The camera mast is two upright plates, 54 mm apart, standing on the rover's deck near its front edge. One foot inside each plate ties it down.

Datum: the line where the plate's inner face meets the deck.

- Plate: an M4 bolt passes through it 13 mm above the deck; its nut goes on the inside.
- Deck: a fixed M3 thread, 12 mm in from the plate, directly abreast of the bolt. The deck ends 10 mm ahead of both.
- The other foot faces this one, so keep to your half of the gap.

When someone wipes the lens, 10 N pushes the mast backward, 109 mm above the deck. It tips where the plates' rounded rear corners begin, 12 mm behind the bolts. Four a year; the same part left and right.

Wiping the lens lifts the bolts with 10 × 109 / 12 = 91 N, or 45 N for each foot. A piece of 6063-T6 angle, 20 × 20 × 2 mm, takes that as bending in its lower leg: 45 × 11 = 495 N mm at the screw hole, where 16.2 mm of width is left, gives 46 MPa, under a third of yield. Stock angle needs only a saw cut and two holes.

It is 20 mm long with both holes at the middle, so it ends at the deck's edge and the same part fits left and right. The lower leg reaches 20 mm into the half gap of 27 mm.

The upright leg has a 4.5 mm hole for the M4 bolt, 13 mm up, where the nut clears the screw head below. The deck hole is 3.8 mm for M3, so the foot can shift until it lies flat on the plate before both screws are tightened.

CAD program (CadQuery, mm):

```python
"""Mast foot."""

import cadquery as cq

DECK_Z = 244
END_NUT_X = 140
END_NUT_Y = (-83, -15, 15, 83)
MAST_GAP = 54
MAST_FOOT_BOLT = (END_NUT_X, 257)
FOOT_LEG, FOOT_T, FOOT_L = 20, 2, 20
CLEAR = {3: 3.4, 4: 4.5, 5: 5.5}

FLANK_HOLE_D = 3.8  # for M3, with room for the foot to shift
FOOT_HOLE_Y, FOOT_HOLE_Z = MAST_GAP / 2 - END_NUT_Y[2], MAST_FOOT_BOLT[1] - DECK_Z


def make_mast_foot():
    flank_hole = (
        cq.Workplane("XY")
        .center(0, FOOT_HOLE_Y)
        .circle(FLANK_HOLE_D / 2)
        .extrude(FOOT_T)
    )
    bolt_hole = (
        cq.Workplane("XZ")
        .center(0, FOOT_HOLE_Z)
        .circle(CLEAR[4] / 2)
        .extrude(-FOOT_T)
    )
    return (
        cq.Workplane("YZ")
        .polyline([
            (0, 0),
            (FOOT_LEG, 0),
            (FOOT_LEG, FOOT_T),
            (FOOT_T, FOOT_T),
            (FOOT_T, FOOT_LEG),
            (0, FOOT_LEG),
        ])
        .close()
        .extrude(FOOT_L / 2, both=True)
        .cut(flank_hole)
        .cut(bolt_hole)
    )


result = make_mast_foot()
```
